Please design the back half of a 60 mm flying astronaut. Sizes in mm: depth behind the seam; x from the centreline, right positive, seen from the front; z above the soles.

The front half's posts have 1.1 pilot holes. At z 49.2 the post is 2.9 thick and ends at 7.9, through a frame face at 7.3. At z 25.6 it ends at 10.6, through a board whose back is at 10. A tapered peg at z 11.6, 1.2 thick where it leaves that board, reaches 11.4. Pegs of 1.2, 1.4 long, stand at (-18.7, 14.2) and (21.1, 29.4).

A USB socket, 7.5 x 2.5, reaches 15 at (4.7, 17.8). A 1.5 square switch knob reaches 17.6 at (-4.7, 17.8) and slides 2 sideways.

Two struts lean out 24° from a point 4.8 deep at z 12.5. Each spans from 1 outboard to 6.3 inboard of its axis, and 3.3 (left) or 1.5 (right) behind it.

An infrared emitter and a receiver, in sleeves 4 across, look down through the soles on the seam, at x -8.2 and 8.2.

Two motors inside shed 0.6 W each. We need 300,000 a year.

This half has to clamp the stack, let the struts out and cool the motors. White ABS, injection moulded and drawn to the rear, does all three with 0.9 mm walls.

Two screw wells, 3.2 mm at the floor, end in seats that press on the frame at the top and on the board below. The pockets over both posts leave 0.3 mm at the tips, so the screws clamp the stack and not the posts. Sockets for the three pegs align hips and hands.

The strut slots open at the seam, so the shell slides on from behind with the struts in place. They leave 0.4 mm beside the turning shafts.

A backpack 22 mm wide and 8 mm high houses socket and switch. Its back face is 15.2 mm behind the seam, 0.2 mm beyond the socket's mouth, while the knob stands 2.4 mm out for a finger. Four slots, 14 x 1.1 mm, in the back of the helmet let air in to the motors; it leaves at the struts.

The part in CadQuery (millimetres):

```python
"""Rear shell."""

from math import copysign, cos, radians, sin, tan
import cadquery as cq

LEAN, APEX_Z = 24, 12.5
STRUT_Y = 4.8
LEFT, RIGHT = -1, 1
DRAFT = 1
PLAY = 0.2
CLOSE = 0.1
CEMENT = 0.05
WALL = 0.9  # the thinnest ABS wall that fills
INSIDE = 8  # a depth inside the figure from which features are drawn out through its wall
FULLNESS = 2.15  # of the ovals; 2 is an ellipse
HELMET_R, HELMET_H, HELMET_Z = 20.5, 18.6, 40.7
BAND_RISE, BAND_HALF, BAND_TAPER, BAND_Z = 0.5, 11.4, 5, 50
COLLAR, BELT = (16.2, 25.6, 5), (16.8, 10.4, 3.2)  # radius, level, height
TORSO = ((15.3, 10.4), (13.5, 26))  # radius and level, below and above
HIP_R, HIP_H, HIP_Z = 15.5, 4.2, 10
EAR, EAR_EDGE = ((6.6, 16.5), (6.4, 20.6), (4, 23), (0, 23.3)), 1.4  # radius and distance from the centre at root, rim, cap and tip
ARMS = (((-14.2, 23.4), 206, 6.8, 2.3, 3, 3.5), ((13.9, 21.1), 41, 7.6, 3.1, 3.2, 3.7))  # shoulder, angle from upright, sleeve length, radii at shoulder, wrist and glove
GLOVE_L = 3.4
BOOT_X, BOOT_HEEL = 9.5, 9
BOOT_R, WELT_R = 6.5, 2.2
LEG = ((6, 4.6), (5, 6.8), (4.6, 10.5))  # radius, level
TREAD_W, TREAD_L = 1.5, 7.6  # a level strip under each drafted sole, to the rear of the seam
VENT_L, VENT_H, VENT_Z, VENT_PITCH, VENTS = 14, 1.1, 36, 2.2, 4  # in the back of the helmet; air passes the motors and leaves at the struts
PACK_W, PACK_H, PACK_Z, PACK_Y, PACK_R, PACK_EDGE = 22, 8, 17.8, 15.2, 2.4, 1.3  # the backpack, with the switch and the charging socket
PEG_D = 1.4
RAIL_W = 1.5
RAIL_OFF = 5.5
RAIL_T = {LEFT: 5, RIGHT: 3}
BACK_RAIL_T = 2
BACK_RAIL_Y = 1.3
SHAFT_D = 2
BOARD_T, BOARD_Y, PORT_Y = 0.8, -8.5, 9.2
USB_AT = (-4.7, PACK_Z)
USB_W = 7.5
USB_H = 2.5
SWITCH_AT = (4.7, PACK_Z)
SWITCH_TRAVEL = 2
KNOB_W = 1.5
EYE_X = 8.2
SLEEVE_D = 4
POSTS = ((COLLAR[1], PORT_Y, PORT_Y + BOARD_T), (49.2, STRUT_Y + RAIL_T[LEFT] / 2, STRUT_Y + RAIL_T[LEFT] / 2))  # level, back of the frame's boss, seat of the rear shell
POST_D = 3.2
POST_OVER = 0.6
STEADY_Z = 11.6
SCREW_D = 1.4
TIP_GAP = 0.3  # over the post, so that the screw clamps frame and boards
WELL_D, WELL_FLOOR = 3.2, POST_OVER + TIP_GAP + 1  # the floor, behind the seat
GLOVE_BOSS, GLOVE_PEG_L = 2.8, 1.4
SLOPE = tan(radians(DRAFT))


def axis_of(side):
    """The frame of a rotor axis: z along the shaft, y to the rear."""
    a = radians(side * LEAN)
    return cq.Plane(origin=(0, STRUT_Y, APEX_Z), xDir=(cos(a), 0, -sin(a)), normal=(sin(a), 0, cos(a)))


def across(y, x=0, z=0):
    """A workplane at depth y, with x to the right and z up; it looks forward."""
    return cq.Workplane("XZ", origin=(x, y, z))


def rounded(w, h, r):
    """A rectangle with round corners."""
    return cq.Sketch().rect(w, h).vertices().fillet(r)


def rod(x, z, y0, y1, d0, d1=None):
    """A round plug along y."""
    start, along = cq.Vector(x, y0, z), cq.Vector(0, 1, 0)
    if d1:
        return cq.Solid.makeCone(d0 / 2, d1 / 2, y1 - y0, start, along)
    return cq.Solid.makeCylinder(d0 / 2, y1 - y0, start, along)


def post_d(y, d=POST_D):
    """A post's diameter at depth y: it tapers from d at the main board."""
    return d - (y - BOARD_Y) * SLOPE


def oval(r, h, z):
    """Half of a full oval, from pole to pole."""
    turns = [radians(a) for a in range(-90, 91, 15)]
    points = [(r * abs(cos(t)) ** (2 / FULLNESS), z + h * copysign(abs(sin(t)) ** (2 / FULLNESS), t)) for t in turns]
    return (
        cq.Workplane("XZ")
        .moveTo(*points[0])
        .spline(points[1:], tangents=((1, 0), (-1, 0)), includeCurrent=True)
        .close()
    )


def hoop(r, z, h, wall):
    """Half section of the collar or the belt: a round edge between faces that open by 10 degrees."""
    centre, edge, opening = r - h / 2, h / 2 - wall, radians(10)
    x, dz = centre + edge * sin(opening), edge * cos(opening)
    return (
        cq.Workplane("XZ")
        .moveTo(x, z + dz)
        .lineTo(0, z + dz + x * tan(opening))
        .lineTo(0, z - dz - x * tan(opening))
        .lineTo(x, z - dz)
        .threePointArc((r - wall, z), (x, z + dz))
        .close()
    )


def rear_half(outline, origin=(0, 0, 0), angle=0):
    """An outline in the seam plane, turned half round its upright axis toward the rear, then leaned by an angle and placed."""
    half = outline.revolve(180, (0, 0, 0), (0, 1, 0))
    return half.rotate((0, 0, 0), (0, 1, 0), angle).translate(origin)


def trunk(wall):
    (r0, z0), (r1, z1) = TORSO
    torso = cq.Workplane("XZ").polyline([(0, z0), (r0 - wall, z0), (r1 - wall, z1), (0, z1)]).close()
    return (
        rear_half(oval(HELMET_R - wall, HELMET_H - wall, HELMET_Z))
        .union(rear_half(hoop(*COLLAR, wall)))
        .union(rear_half(torso))
        .union(rear_half(hoop(*BELT, wall)))
        .union(rear_half(oval(HIP_R - 1.3 * wall, HIP_H - wall, HIP_Z)))
    )


def ear(side, wall):
    root, rim, cap, tip = EAR
    points = [
        (0, root[1]),
        (root[0] - wall, root[1]),
        (rim[0] - wall, rim[1] - 0.4 * wall),
        (cap[0] - 0.4 * wall, cap[1] - wall),
        (0, tip[1] - wall),
    ]
    outline = cq.Sketch().polygon(points + points[:1]).vertices("not (<X or <Y)").fillet(EAR_EDGE - wall)
    return rear_half(cq.Workplane("XZ").placeSketch(outline), (0, 0, HELMET_Z), side * 90)


def arm(sizes, wall):
    """A sleeve with a round shoulder, and a mitten."""
    (x, z), angle, sleeve, shoulder, wrist, glove = sizes
    r, palm = shoulder - wall, sleeve + GLOVE_L
    outline = (
        cq.Workplane("XZ")
        .moveTo(0, -r)
        .threePointArc((r * sin(radians(45)), -r * cos(radians(45))), (r, 0))
        .lineTo(wrist - wall, sleeve + wall)
        .lineTo(glove - wall, sleeve + wall + 0.1)
        .lineTo(glove - wall, palm)
        .ellipseArc(glove - wall, 0.9 * glove - wall, 0, 90)
        .close()
    )
    return rear_half(outline, (x, 0, z), angle)


def palms():
    return [(x + (sleeve + GLOVE_L) * sin(radians(a)), z + (sleeve + GLOVE_L) * cos(radians(a))) for (x, z), a, sleeve, *_ in ARMS]


def boot(wall):
    """Half a boot: a round form drawn out to its length. The sole rises from the seam by the draft."""
    welt = WELT_R - wall
    form = (
        cq.Workplane(cq.Plane(origin=(0, 0, 0), xDir=(0, -1, 0), normal=(-1, 0, 0)))
        .moveTo(BOOT_R - WELT_R, wall)
        .threePointArc(
            (BOOT_R - WELT_R + welt * sin(radians(45)), WELT_R - welt * cos(radians(45))),
            (BOOT_R - wall, WELT_R),
        )
        .spline([(r - 1.1 * wall, z) for r, z in LEG], tangents=((0, 1), (0, 1)), includeCurrent=True)
        .lineTo(0, LEG[-1][1])
        .lineTo(0, wall)
        .close()
        .revolve(360, (0, 0, 0), (0, 1, 0))
    )
    stretch = (BOOT_HEEL - 1.3 * wall) / (BOOT_R - wall)
    drawn = form.val().transformGeometry(
        cq.Matrix([[1, 0, 0, 0], [0, stretch, 0, 0], [0, stretch * SLOPE, 1, 0], [0, 0, 0, 1]])
    )
    rear = cq.Workplane("XY").box(40, 40, 40, centered=(True, False, True))
    return cq.Workplane(obj=drawn).intersect(rear)


def band(wall):
    """The raised strip over the crown."""
    half, far = BAND_HALF - wall, HELMET_R
    end = half - far * tan(radians(BAND_TAPER))
    rise = BAND_RISE - wall
    return (
        cq.Workplane("XY", origin=(0, 0, BAND_Z + 5 * wall))
        .polyline([(half, 0), (end, far), (-end, far), (-half, 0)])
        .close()
        .extrude(HELMET_H)
        .intersect(rear_half(oval(HELMET_R + rise, HELMET_H + rise, HELMET_Z)))
    )


def backpack(wall):
    return (
        across(PACK_Y - wall, z=PACK_Z)
        .placeSketch(rounded(PACK_W - 2 * wall, PACK_H - 2 * wall, PACK_R - wall))
        .extrude(PACK_Y / 2 + 2 * wall, taper=-DRAFT)
        .faces(">Y")
        .edges()
        .fillet(PACK_EDGE - wall)
    )


def figure(wall):
    """The rear half of the figure as one solid; with a wall, the room inside it."""
    body = trunk(wall).union(band(wall))
    for hand in (LEFT, RIGHT):
        body = body.union(ear(hand, wall))
        body = body.union(boot(wall).translate((hand * BOOT_X, 0, 0)))
    for sizes in ARMS:
        body = body.union(arm(sizes, wall))
    return body.union(backpack(wall))


def notches():
    """Openings at the seam: the sensors and the struts."""
    openings = [
        cq.Workplane("XY", origin=(0, 0, -1))
        .pushPoints([(-EYE_X, 0), (EYE_X, 0)])
        .circle(SLEEVE_D / 2 + CEMENT)
        .extrude(3)
    ]
    for hand in (LEFT, RIGHT):
        back, mouth = (BACK_RAIL_Y + BACK_RAIL_T if hand == LEFT else RAIL_T[hand] / 2) + 0.3, -STRUT_Y - 1
        rail, shaft_side, flare = -hand * (RAIL_OFF + RAIL_W / 2 + 0.3), hand * (SHAFT_D / 2 + 0.4), hand * (back - mouth) * SLOPE
        points = [(rail, back), (rail - flare, mouth), (shaft_side + flare, mouth), (shaft_side, back)]
        slot = cq.Sketch().polygon(points + points[:1]).vertices(">Y").fillet(0.5)
        openings.append(
            cq.Workplane(axis_of(hand))
            .workplane(offset=(HELMET_Z - APEX_Z) / cos(radians(LEAN)) + 4)
            .placeSketch(slot)
            .extrude(15)
        )
    return openings


def treads():
    """The figure stands level on these. It is launched from the hand, but a soft start on a table doesn't tip it."""
    return (
        cq.Workplane("XY")
        .pushPoints([(-BOOT_X, 0), (BOOT_X, 0)])
        .box(TREAD_W, TREAD_L, WALL - CLOSE, centered=(True, False, False))
    )


def wells():
    """The rear shell's screw wells."""
    return [rod(0, z, seat + WELL_FLOOR, HELMET_R + 1, WELL_D, WELL_D + (HELMET_R - seat) * SLOPE * 2) for z, _, seat in POSTS]


room = figure(WALL)
for z, _, seat in POSTS:
    room = room.cut(rod(0, z, seat, HELMET_R + 1, WELL_D + 2 * WALL, WELL_D + 2 * WALL + (HELMET_R - seat) * SLOPE * 2))
room = room.cut(rod(0, STEADY_Z, PORT_Y + BOARD_T, HELMET_R, GLOVE_BOSS, GLOVE_BOSS + 0.2))
for x, z in palms():
    room = room.cut(rod(x, z, -1, 5, GLOVE_BOSS, GLOVE_BOSS + 0.2))

part = figure(0).union(treads()).cut(room)
for opening in notches() + wells():
    part = part.cut(opening)
for z, _, seat in POSTS:
    part = part.cut(rod(0, z, 0, seat + POST_OVER + TIP_GAP, post_d(seat) + CLOSE))
    part = part.cut(rod(0, z, 0, seat + WELL_FLOOR + 1, SCREW_D + 0.2))
part = part.cut(rod(0, STEADY_Z, PORT_Y, PORT_Y + BOARD_T + 2 * GLOVE_PEG_L, PEG_D - 0.1))
for x, z in palms():
    part = part.cut(rod(x, z, -1, GLOVE_PEG_L + 0.3, PEG_D))

vents = across(INSIDE, z=VENT_Z).rarray(1, VENT_PITCH, 1, VENTS).slot2D(VENT_L, VENT_H).extrude(-HELMET_R)
usb = (
    across(INSIDE, -USB_AT[0], PACK_Z)
    .placeSketch(rounded(USB_W + 2 * PLAY, USB_H + 2 * PLAY, 0.3))
    .extrude(-HELMET_R)
)
switch = (
    across(INSIDE, -SWITCH_AT[0], PACK_Z)
    .placeSketch(rounded(KNOB_W + SWITCH_TRAVEL + 3 * PLAY, KNOB_W + 3 * PLAY, 0.3))
    .extrude(-HELMET_R)
)

result = part.cut(vents).cut(usb).cut(switch)
```
